The tread of a mecanum wheel is made of ten of these tyres, each on a rigid sleeve 40 mm long and 9.4 mm across with six ring grooves 0.7 mm deep. The sleeve's middle lies 40 mm from the wheel's axis, and its own axis stands at 45° to it. Neighbouring rollers are 36° apart, and the wheel must roll as a smooth circle of 48 mm radius. Each tyre carries up to 93 N and passes 68 N along its axis to the sleeve, on hard floors and foam tiles. Supports stand close beyond both ends of the sleeve. With 40 in each robot, production is 120,000 a year.

The rolling circle sets the outside. In the middle the tyre must reach from 40 to 48 mm, so it is 16 mm across. The next roller takes over 18° away, where the contact lies 19.7 mm from the middle and the circle asks for a radius of 5.8 mm. One arc from 16 mm down to 11.4 mm at the ends gives 5.77 mm there, close enough for an even roll.

Natural rubber gives grip. It is moulded round the primed sleeve and bonds as it cures, which saves a separate fitting step on 120,000 pieces. The rubber also fills the six grooves. Their flanks total about 115 mm², so 68 N makes 0.6 MPa even if the bond lets go.

The mould parts at the crown, the widest place. The rubber is 3.3 mm thick over the sleeve in the middle but only 1 mm at the ends, so the ends limit the tyre's wear.

CAD program (CadQuery, mm):

```python
"""Roller tyre. Its barrel fills the wheel's circle, so that the wheel runs round from roller to roller."""

import cadquery as cq

WHEEL_D = 96
ROLLER_R = 40  # from the wheel's axis
ROLLER_L, ROLLER_END_D = 40, 11.4
ROLLER_D = WHEEL_D - 2 * ROLLER_R
SLEEVE_D = 9.4
KEYS, KEY_PITCH, KEY_W, KEY_DEPTH, KEY_FLANK = 6, 5, 2.6, 0.7, 0.2  # ring grooves that pass the drive from tyre to sleeve, 0.6 MPa at stall


def sleeve_outside():
    """(radius, z) from end to end, with the grooves that the rubber fills."""
    crest, root, half = SLEEVE_D / 2, SLEEVE_D / 2 - KEY_DEPTH, KEY_W / 2
    groove = [(crest, -half), (root, KEY_FLANK - half), (root, half - KEY_FLANK), (crest, half)]
    return [(crest, -ROLLER_L / 2), *((r, z + (k - (KEYS - 1) / 2) * KEY_PITCH) for k in range(KEYS) for r, z in groove), (crest, ROLLER_L / 2)]


low, high = (ROLLER_END_D / 2, -ROLLER_L / 2), (ROLLER_END_D / 2, ROLLER_L / 2)
tyre = (
    cq.Workplane("XZ")
    .polyline([low, *sleeve_outside(), high])
    .threePointArc((ROLLER_D / 2, 0), low)
    .close()
    .revolve(360, (0, 0, 0), (0, 1, 0))
)

result = tyre
```
